- Joins a wheel module's lift ram to the slewing ring above. 160 a year.
- Datum: swivel axis; height 0 is the geared ring's underside.
- Geared ring: bore 398.1 mm, twelve M16 threads on a 438 circle.
- Fixed inner ring: twelve M16 bolts on a 352 circle, heads down to +3 mm, tightened from below with this part already fitted.
- Ram: 160 mm barrel through the middle. Its flange, 250 mm long in y but cut to 164 in x, pushes up from below, with four M20 bolts on a 206 circle.
- Two guide columns at x = ±123: spigots 50 x 5 mm, M20 bolts.
- Two 16 mm cables slant through at y = ±142.
- A fixed nose on +y, 7 degrees wide, reaches in to radius 250. It must stop rotation at ±103 degrees.
- Two M12 limit switches beside the nose, at x = ±32 and height -12.5, with their faces at y = 280.5. This part must trip them 3 degrees before the stop.
- An M16 locking screw enters from -y at height -16.
- Thrust 132 kN under the rated load, 196 kN when the ram's relief valve opens at 160 bar; torque 5.7 kN m.

The ram pushes up near the middle and the ring holds down outside, so this is a plate in bending. I use S355, 35 mm thick, flame-cut and then milled where ring, ram and columns bear. The weakest section runs along y, through the barrel's hole and both cable slots, where the disc keeps 260 mm of plate about 33 mm thick. Half the rated thrust, 66 kN, on a lever of about 94 mm gives some 130 MPa there. At 196 kN it is some 195 MPa, against a yield of 345 MPa at this thickness.

A 3 mm pilot of 398 mm centres the geared ring. A groove 6 mm deep clears the fixed bolt heads, which would otherwise rub on the pilot. Under each of those bolts is a 25 mm hole, so the finished unit can be bolted up from below.

The disc is 480 mm across and passes inside the stop's nose. A sector of 280 mm radius and 147 degrees hits it at 103 degrees either way. In the sector's rim is a 20 mm hole for the locking screw.

The columns' spigots sit in 50 mm bores, and the M20 bolts have threads in the plate.

The part in FreeCAD (millimetres):

```python
"""Turntable. A pilot centres the geared ring on its machined face. The wide sector is the dog for the limit switches, the stop and the lock screw.
A hole lies under each ring bolt, so that ring, ram, hose and cables go in and come out as one unit.
Here z = 0 is the plate's own underside, 32 below the geared ring's."""

import math
import FreeCAD as App
import Part
from FreeCAD import Vector

HEIGHT = 600
DECK_T = 25
UNDER = HEIGHT - DECK_T
SWIVEL_STOP = 103  # the limit switches act 3 degrees earlier
SEAT_T = 40
SEAT_RECESS = 5
BED_T = 2
SEAT_Z = UNDER - SEAT_T
RING_H = 56
RING_RACE = 398
RING_Z = SEAT_Z + SEAT_RECESS - BED_T - RING_H
RING_BOLTS = 12
INNER_PCD = 352
OUTER_PCD = 438
TABLE_D, TABLE_T, TABLE_PILOT, TABLE_FACE, TABLE_RECESS, DOG_D = 480, 35, 3, 390, 2, 560
HEAD_GROOVE, KEY_HOLE = (320, 380, 6), 25  # under the heads of the ring bolts: diameters, depth; for the bolts and their key
LOOM_SLOT = (70, 30)
LOOM_SLOT_Y = 142
TABLE_Z = RING_Z + TABLE_PILOT - TABLE_T
NOSE_ANGLE = 3.5
LOCK_HOLE = (20, 24)
LOCK_Z = (TABLE_Z + RING_Z) / 2
BARREL_D = 160
BARREL_PCD = 206
BARREL_BOLT_ANGLE = 55
COLUMN_X = 123
COLUMN_SPIGOT = (50, 5)
CLEAR = {3: 3.4, 4: 4.5, 5: 5.5, 6: 6.6, 8: 9, 10: 11, 12: 13.5, 16: 17.5, 20: 22}


def polar(r, angle):
    return Vector(r * math.cos(math.radians(angle)), r * math.sin(math.radians(angle)), 0)


def bolt_circle(d, count, start=None):
    return [polar(d / 2, (180 / count if start is None else start) + 360 * i / count) for i in range(count)]


def holes(z, points, d, depth):
    """Round holes that go up into the part from a level."""
    return [Part.makeCylinder(d / 2, depth, p + Vector(0, 0, z)) for p in points]


def slot(length, width, y, h):
    r = width / 2
    x = length / 2 - r
    wire = Part.Wire([
        Part.LineSegment(Vector(-x, y - r, 0), Vector(x, y - r, 0)).toShape(),
        Part.Arc(Vector(x, y - r, 0), Vector(x + r, y, 0), Vector(x, y + r, 0)).toShape(),
        Part.LineSegment(Vector(x, y + r, 0), Vector(-x, y + r, 0)).toShape(),
        Part.Arc(Vector(-x, y + r, 0), Vector(-x - r, y, 0), Vector(-x, y - r, 0)).toShape(),
    ])
    return Part.Face(wire).extrude(Vector(0, 0, h))


BARREL_BOLTS = [polar(BARREL_PCD / 2, turn + s * BARREL_BOLT_ANGLE) for turn in (0, 180) for s in (-1, 1)]
COLUMNS_AT, KEY_HOLES = [Vector(s * COLUMN_X, 0, 0) for s in (-1, 1)], bolt_circle(INNER_PCD, RING_BOLTS)


def ring(bore, outside, h, z):
    base = Vector(0, 0, z)
    return Part.makeCylinder(outside / 2, h, base).cut(Part.makeCylinder(bore / 2, h, base))


half, (inside, outside, depth), seat = 180 - SWIVEL_STOP - NOSE_ANGLE, HEAD_GROOVE, TABLE_T - TABLE_PILOT

dog_start, dog_end = polar(DOG_D / 2, -90 - half), polar(DOG_D / 2, -90 + half)
table_start, table_end = polar(TABLE_D / 2, -90 + half), polar(TABLE_D / 2, -90 - half)
outline = Part.Wire([
    Part.Arc(dog_start, polar(DOG_D / 2, -90), dog_end).toShape(),
    Part.LineSegment(dog_end, table_start).toShape(),
    Part.Arc(table_start, polar(TABLE_D / 2, 90), table_end).toShape(),
    Part.LineSegment(table_end, dog_start).toShape(),
])
p = Part.Face(outline).extrude(Vector(0, 0, seat))
p = p.fuse(Part.makeCylinder(RING_RACE / 2, TABLE_PILOT, Vector(0, 0, seat))).removeSplitter()
p = p.makeChamfer(0.5, [e for e in p.Edges if e.BoundBox.ZMin > TABLE_T - 0.01])

p = p.cut(ring(inside, outside, depth, TABLE_T - depth))
p = p.cut(holes(0, [Vector(0, 0, 0)], TABLE_FACE, TABLE_RECESS))
p = p.cut(holes(0, [Vector(0, 0, 0)], BARREL_D, TABLE_T))
p = p.makeChamfer(1, [e for e in p.Edges if isinstance(e.Curve, Part.Circle) and abs(e.Curve.Radius - BARREL_D / 2) < 0.01])

p = p.cut([slot(*LOOM_SLOT, s * LOOM_SLOT_Y, TABLE_T) for s in (-1, 1)])
p = p.cut(holes(TABLE_RECESS, COLUMNS_AT, COLUMN_SPIGOT[0], COLUMN_SPIGOT[1] + 0.5))
p = p.cut(holes(0, bolt_circle(OUTER_PCD, RING_BOLTS), CLEAR[16], TABLE_T))
p = p.cut(holes(0, BARREL_BOLTS + COLUMNS_AT, 20, TABLE_T))
p = p.cut(holes(0, KEY_HOLES, KEY_HOLE, TABLE_T))
p = p.cut(Part.makeCylinder(LOCK_HOLE[0] / 2, LOCK_HOLE[1], Vector(0, -DOG_D / 2, LOCK_Z - TABLE_Z), Vector(0, 1, 0)))

result = p
Part.show(result)
```
